Design the lower of the aircraft's two frame plates. Datum is its centre, nose to -y, in mm.

- Four arm clamps, 28 x 32, centred 105 out on the 45 degree diagonals. M3 screws at ±10 along and ±12.5 across each arm.
- M3 posts to the upper plate: (±89.5, 0), (0, 95), (0, -85.5).
- Power board, M3: (±29, ±13). Battery bay, M3: (±58, -42), (±58, 56).
- Rubber balls for 6 mm holes in 1.5 mm sheet: (±46, -96), (±32, -96), (±27, -50).
- Antenna studs, 6.35 diameter: (±87, 44).
- Keep open: x ±21, y -42 to -32 for plugs, and x ±20 ahead of y -92 for the camera's motor.

A hard landing pulls one clamp outward with 580 N. The bay pulls down with 60 N. Keep it light. We need 150 a year, and the shop can't cut carbon laminate.

The plate mostly carries pull in its own plane, so thin sheet works if metal runs straight between the clamps. With carbon ruled out I take 6061-T6, 1.5 mm thick, which the rubber balls need anyway. Laser cutting makes every window and hole in one setting, with no tooling.

The outline is an octagon, 194 x 204, cut square to the arms. Windows leave an outer ring and diagonals that keep it from warping. The side rails are 15 wide. The rear diagonals are 21 wide: 580 / (21 x 1.5) = 18 MPa if one takes a clamp's whole pull. Window corners have a 4 mm radius against cracks.

A 44 wide notch in the nose clears the camera's motor. The ring passes behind it as an 8 mm strip, which also holds the front post, so this is the narrowest place. M3 holes are 3.4, and the antenna studs get 6.5.

The model, in FreeCAD:

```python
"""Lower plate."""

import FreeCAD as App
import Part
from FreeCAD import Vector

CLEAR = {2: 2.2, 2.5: 2.7, 3: 3.4}
ARM_Z = 170  # height of the arms' axes
ARM_ANGLES = (45, 135, 225, 315)
CLAMP_R = 105
CLAMP_HOLES = [(x, y) for y in (-12.5, 12.5) for x in (-10, 10)]  # along and across each arm, from the clamp's centre
PLATE_T = 1.5
LOWER_OUTLINE = [(68, -102), (97, -73), (97, 73), (68, 102)]  # the +x half
LOWER_WINDOWS = [(0, -37, 45, 12), (0, -102, 44, 24), (0, -70, 66, 24)]  # x, y, width, length
LOWER_SIDES, LOWER_MIDDLE = [[(38, -22), (82, -36), (82, 34), (72, 43), (63, 43), (38, 18)]], [(4, 14), (45, 55), (45, 87)]  # the +x windows, and half of the middle one
FRAME_POSTS = [(89.5, 0), (0, 95), (-89.5, 0), (0, -85.5)]
WINDOW_R = 4
BAY_POSTS = [(x, y) for x in (-58, 58) for y in (-42, 56)]
POWER_HOLES = [(x, y) for x in (-29, 29) for y in (-13, 13)]
DIPOLES = [(87, 44), (-87, 44)]
DIPOLE_HOLE = 6.5
FRONT_ISOLATORS, REAR_ISOLATORS = [(x, -96) for x in (-46, -32, 32, 46)], [(-27, -50), (27, -50)]
ISOLATORS = FRONT_ISOLATORS + REAR_ISOLATORS
ISOLATOR_HOLE = 6


def plan(place, points):
    """Where points of a piece at that place lie, seen from above."""
    return [tuple(place.multVec(Vector(x, y, 0)))[:2] for x, y in points]


def both_sides(half):
    return half + [(-x, y) for x, y in reversed(half)]


def outline(points, radius, height):
    """A prism on that outline, its upright edges rounded."""
    corners = [Vector(x, y, 0) for x, y in points]
    prism = Part.Face(Part.makePolygon(corners + corners[:1])).extrude(Vector(0, 0, height))
    return prism.makeFillet(radius, [e for e in prism.Edges if e.BoundBox.ZLength > height / 2])


def windows(boxes, radius, height):
    return [
        outline(
            [
                (x - width / 2, y - length / 2),
                (x + width / 2, y - length / 2),
                (x + width / 2, y + length / 2),
                (x - width / 2, y + length / 2),
            ],
            radius,
            height,
        )
        for x, y, width, length in boxes
    ]


def holes(d, depth, points):
    return [Part.makeCylinder(d / 2, depth, Vector(x, y, 0)) for x, y in points]


ARMS = [App.Placement(Vector(0, 0, 0), App.Rotation(Vector(0, 0, 1), angle)) for angle in ARM_ANGLES]
CLAMPS = [arm * App.Placement(Vector(CLAMP_R, 0, ARM_Z), App.Rotation()) for arm in ARMS]
CLAMP_PLAN = [p for clamp in CLAMPS for p in plan(clamp, CLAMP_HOLES)]
LOWER_HOLES = [(CLEAR[3], CLAMP_PLAN + FRAME_POSTS + POWER_HOLES + BAY_POSTS), (ISOLATOR_HOLE, ISOLATORS), (DIPOLE_HOLE, DIPOLES)]


def frame_plate(half, sides, middle, thickness):
    """A plate's outline, less its large windows."""
    plate = outline(both_sides(half), 5, thickness)
    large = [both_sides(middle), *sides, *([(-x, y) for x, y in reversed(side)] for side in sides)]
    return plate.cut([outline(window, WINDOW_R, thickness) for window in large])


part = frame_plate(LOWER_OUTLINE, LOWER_SIDES, LOWER_MIDDLE, PLATE_T)
part = part.cut(windows(LOWER_WINDOWS, WINDOW_R, PLATE_T))
for d, points in LOWER_HOLES:
    part = part.cut(holes(d, PLATE_T, points))

result = part
Part.show(result)
```
